- 400 a year, for the far end of a gantry's toothed belt loop.
- Belt: AT5, 16 wide, 5 mm pitch. Both runs must lie with their tooth lands 16.9 from the axis, parallel to the module.
- Belt tension: 550 N a run at rest and up to 800 N when driving hard, so up to 1,600 N on the pulley; up to 600 rpm, both ways.
- It turns on a fixed 10 mm axle, in two 6900 bearings: 10 × 22 × 6.
- Two guide rings, bore 28, 1.5 thick, 37 outside, sit one at each side of the belt.
- Shims 10 × 13 × 1 lie against the bearings' inner rings, outer faces 20.8 apart.
- The pocket around it is 21 wide. Indoor, dry.

A land radius of 16.9 mm fixes the tooth count: 22 × 5/2π − 0.61 = 16.9. Toothed 6061 bar already has this form, so the pulley is sawn off and turned, with no tooth cutting.

The toothed part is 17 mm wide, 1 mm more than the belt. A 1.5 mm seat at each end takes a pressed guide ring, which makes 20 mm overall. The seats are 28.07 mm, for 0.07 of interference.

The outer rings turn with the pulley, so they need a tight fit. Their seats are bored to 21.988 mm and 6.6 mm deep. The bearings lie 0.6 mm below the faces, and the shims alone meet the pocket walls. A central rib with a 19.5 mm bore stops both bearings, which carry up to 800 N each. Under the tooth roots 4.7 mm of metal remains over the bearings, and 3 mm under the ring seats.

The model, in CadQuery:

```python
"""Idler pulley."""

import math
import cadquery as cq

LEAD_IN = 0.5
SMALL_LEAD_IN = 0.3
HEAD_POCKET_W = 21
B6900 = (10, 22, 6)
BELT_PITCH = 5
PITCH_LINE = 0.61
GROOVE_TOP, GROOVE_ROOT, GROOVE_DEEP = 3.65, 2.7, 1.25
X_TEETH = 22
X_PULLEY_W = 17
X_FLANGE = (28, 37)
FLANGE_T = 1.5
FLANGE_PRESS = 0.07


def tip_radius(teeth):
    return round(teeth * BELT_PITCH / math.tau - PITCH_LINE, 2)


def toothed_section(teeth):
    """AT5 pulley bar, with a groove on +x."""
    tip = tip_radius(teeth)
    flare = (GROOVE_TOP - GROOVE_ROOT) / 2
    groove = [
        (-GROOVE_DEEP, -GROOVE_ROOT / 2),
        (GROOVE_DEEP, -GROOVE_TOP / 2 - flare),
        (GROOVE_DEEP, GROOVE_TOP / 2 + flare),
        (-GROOVE_DEEP, GROOVE_ROOT / 2),
        (-GROOVE_DEEP, -GROOVE_ROOT / 2),
    ]
    return cq.Sketch().circle(tip).parray(tip, 0, 360, teeth).polygon(groove, mode="s").reset()


def pulley_blank(teeth, width, flange):
    """Toothed bar with a seat for a flange at each end."""
    seats = (
        cq.Workplane("XY")
        .circle((flange[0] + FLANGE_PRESS) / 2)
        .extrude(width / 2 + FLANGE_T, both=True)
        .faces("<Z or >Z")
        .edges()
        .chamfer(SMALL_LEAD_IN)
    )
    return (
        cq.Workplane("XY")
        .placeSketch(toothed_section(teeth))
        .extrude(width / 2, both=True)
        .union(seats)
    )


X_PULLEY_FACE = X_PULLEY_W / 2 + FLANGE_T
IDLER_RIB_D, IDLER_SEAT = 19.5, B6900[1] - 0.012  # N7: the outer rings turn with the pulley
IDLER_SHIM_Z = HEAD_POCKET_W / 2 - 1.1
IDLER_SEAT_L = X_PULLEY_FACE - IDLER_SHIM_Z + B6900[2]

pulley = (
    pulley_blank(X_TEETH, X_PULLEY_W, X_FLANGE)
    .faces(">Z")
    .workplane()
    .cboreHole(IDLER_RIB_D, IDLER_SEAT, IDLER_SEAT_L)
    .faces("<Z")
    .workplane()
    .cboreHole(IDLER_RIB_D, IDLER_SEAT, IDLER_SEAT_L)
    .faces("<Z or >Z")
    .edges(cq.selectors.RadiusNthSelector(0))
    .chamfer(LEAD_IN)
)

result = pulley
```
